- Roll control surface at the rear of a drone's left wing.
- Datum: inner end of the hinge line, which lies midway between the wing's faces; distances run outboard along it.
- Wing recess: 383 mm long, its wall 0.6 mm ahead of the hinge line. The wing is 19 mm thick there at the inner end and 16 mm at the outer; its trailing edge runs 62 mm behind the hinge line, falling to 49 mm.
- Swing: 20° up and down.
- Four pinned hinges at 16, 132, 249 and 365 mm, with 3 mm round legs 11 mm long.
- Control horn at 151 mm, under the surface: a 14 mm square pad centred 12 mm behind the hinge line, with a like plate on top. Three 4.8 mm posts, 5.6 mm long, join them: two 8 mm behind the hinge line, 4 mm to either side of the horn's middle, and one 16 mm behind it.
- A 2 mm carbon rod may be used against bending.
- Hinge moment about 0.1 N m.
- 100 needed yearly.

A light surface asks less of its servo and is less prone to flutter, so this is solid moulded bead foam. It carries on the wing's section to a trailing edge 3.2 mm thick, which the beads can still fill.

It is 381 mm long and leaves 1 mm at each end of the recess. The nose starts 0.6 mm behind the hinge line with a 2 mm flat. From there both faces slope back at 20°, so at full swing they come parallel to the wing's wall and don't strike it.

Foam alone would crush under the horn. Recesses above and below leave 5.6 mm of foam between the two pads, and three 5 mm holes let the posts through, so the screws clamp post to pad. A groove 23 mm behind the hinge line takes the carbon rod from below. The rod stiffens the surface in bending, but is too thin to add much against twist, which is left to the foam's own thickness. Hinge and horn holes are drilled in a jig after moulding, which keeps the four hinges in line.

The model, in CadQuery:

```python
"""Aileron left, in the aircraft's frame: x aft, y to the right, z up. The inner end of its hinge line lies at (203, -568, 167.7).
It is drawn on the right wing, and mirrored at the end."""

from math import radians, sqrt, tan
import cadquery as cq

GLUE = 0.1  # bond line round a glued piece
EDGE = 3.2  # trailing edge
RIB_OUT = 322
ROOT = (RIB_OUT, -3, 178.3, 293, 5.5, 1)  # y, x, z, chord, incidence, thick
WING = (ROOT, (952, 22, 180.5, 203, 5.5, 1))
START, END = (203, 568), (176, 948)  # hinge line
HORN, THROW = 719, 20
HINGES = (584, 700, 816, 932)
HINGE_D, HINGE_LEG, HINGE_GAP = 3, 11, 0.6
HORN_PAD = 14
HORN_X = 12
HORN_GRIP = 5.6
HORN_SCREWS = [(8, -4), (8, 4), (16, 0)]
HORN_HOLE = 5
STIFFENER_X, STIFFENER_D = 23, 2


def foil_point(row, u, side):
    """The point at the fraction u of the chord on the upper (1) or lower (-1) face, or midway (0)."""
    if not side:
        return (foil_point(row, u, 1) + foil_point(row, u, -1)) * 0.5
    y, x, z, chord, incidence, thick = row
    half = 5 * (0.2969 * sqrt(u) - 0.126 * u - 0.3516 * u ** 2 + 0.2843 * u ** 3 - 0.1036 * u ** 4)  # NACA four-digit thickness
    if side > 0:
        rise, edge = 0.12 * half + 0.044 * (1 - ((u - 0.33) / (0.33 if u < 0.33 else 0.67)) ** 2), 1
    else:
        rise, edge = -0.033 * (1 - u) * sqrt(1 - max(1 - u / 0.08, 0) ** 2), 0  # flat from 8% of the chord
    return cq.Vector(x + u * chord, y, z + chord * (rise * thick - u * tan(radians(incidence))) + edge * u * EDGE)


def row_at(y):
    a, b = WING
    t = (y - a[0]) / (b[0] - a[0])
    return tuple(p + (q - p) * t for p, q in zip(a, b))


def on_skin(x, y, side):
    row = row_at(y)
    _, nose, _, chord, _, _ = row
    return foil_point(row, (x - nose) / chord, side)


ROUND_FOIL = [((k / 20) ** 2, 1 if k < 0 else -1) for k in range(-20, 21)]  # from the trailing edge over the top and back


def foil(row):
    points = [foil_point(row, u, side) for u, side in ROUND_FOIL]
    skin = cq.Edge.makeSpline(points, parameters=list(range(len(points))))
    return cq.Wire.assembleEdges([skin, cq.Edge.makeLine(points[-1], points[0])])


def groove(points, width, depth):
    """A groove cut from below, to that depth above a line of points."""
    section = [(-width / 2, -12), (width / 2, -12), (width / 2, depth), (-width / 2, depth)]
    wires = [cq.Wire.makePolygon([p + cq.Vector(x, 0, z) for x, z in section], close=True) for p in points]
    return cq.Workplane(obj=cq.Solid.makeLoft(wires, True))


def hinge_frame(y):
    """On the hinge line at that station: x aft and level, y along the hinge; the linkage lies toward -z."""
    a, b = (on_skin(*end, 0) for end in (START, END))
    way = (b - a).normalized()
    aft = cq.Vector(way.y, -way.x, 0).normalized()
    return cq.Plane(a + (b - a) * ((y - a.y) / (b.y - a.y)), aft, aft.cross(way))


def horn_frame():
    """The horn's place, midway between the skins."""
    frame = hinge_frame(HORN)
    p = frame.toWorldCoords((HORN_X, 0, 0))
    drop = on_skin(p.x, p.y, 0).z - frame.origin.z
    return cq.Plane(frame.toWorldCoords((0, 0, drop)), frame.xDir, frame.zDir)


def stiffener_ends():
    points = [hinge_frame(y).toWorldCoords((STIFFENER_X, 0, 0)) for y in (START[1] + 8, END[1] - 8)]
    return [on_skin(p.x, p.y, -1) + cq.Vector(0, 0, STIFFENER_D / 2 + 0.2) for p in points]


def flap_blank():
    """A control surface as moulded: a bevelled nose, the horn's seats and the stiffener's groove."""
    bevel, pad = 19 * tan(radians(THROW)), HORN_PAD / 2 + GLUE
    outline = [(HINGE_GAP, -1), (HINGE_GAP + bevel, -20), (90, -30), (90, 30), (HINGE_GAP + bevel, 20), (HINGE_GAP, 1)]
    inner, outer = hinge_frame(START[1]), hinge_frame(END[1])
    length = (outer.origin - inner.origin).Length
    side_view = cq.Plane(inner.origin, inner.xDir, inner.yDir * -1)
    body = cq.Workplane(side_view).polyline(outline).close().extrude(-length)

    seats = (
        cq.Workplane(horn_frame())
        .pushPoints([(-1, 0, HORN_GRIP / 2), (-1, 0, -15)])
        .box(HORN_X + pad + 1, 2 * pad, 15 - HORN_GRIP / 2, centered=(False, True, False))
    )

    a, b = stiffener_ends()
    run = (b - a).normalized()
    wing = cq.Solid.makeLoft([foil(row_at(y)) for y in (START[1] - 9, END[1] + 9)], True)
    return (
        cq.Workplane(obj=wing)
        .intersect(body)
        .cut(seats)
        .cut(groove([a - run * 0.5, b + run * 0.5], STIFFENER_D + GLUE, STIFFENER_D / 2 + GLUE / 2))
    )


def hinge_hole(frame):
    """A blind hole, with the drill's point."""
    d, bottom = HINGE_D + GLUE, HINGE_GAP + HINGE_LEG
    return (
        cq.Workplane(frame)
        .polyline([(HINGE_GAP - 1, 0), (HINGE_GAP - 1, d / 2), (bottom, d / 2), (bottom + 0.3 * d, 0)])
        .close()
        .revolve(360, (0, 0), (1, 0))
    )


def control_surface():
    surface = flap_blank()
    for y in HINGES:
        surface = surface.cut(hinge_hole(hinge_frame(y)))
    horn_holes = (
        cq.Workplane(horn_frame())
        .pushPoints(HORN_SCREWS)
        .circle(HORN_HOLE / 2)
        .extrude(HORN_GRIP, both=True)
    )
    return surface.cut(horn_holes)


result = control_surface().mirror("XZ")
```
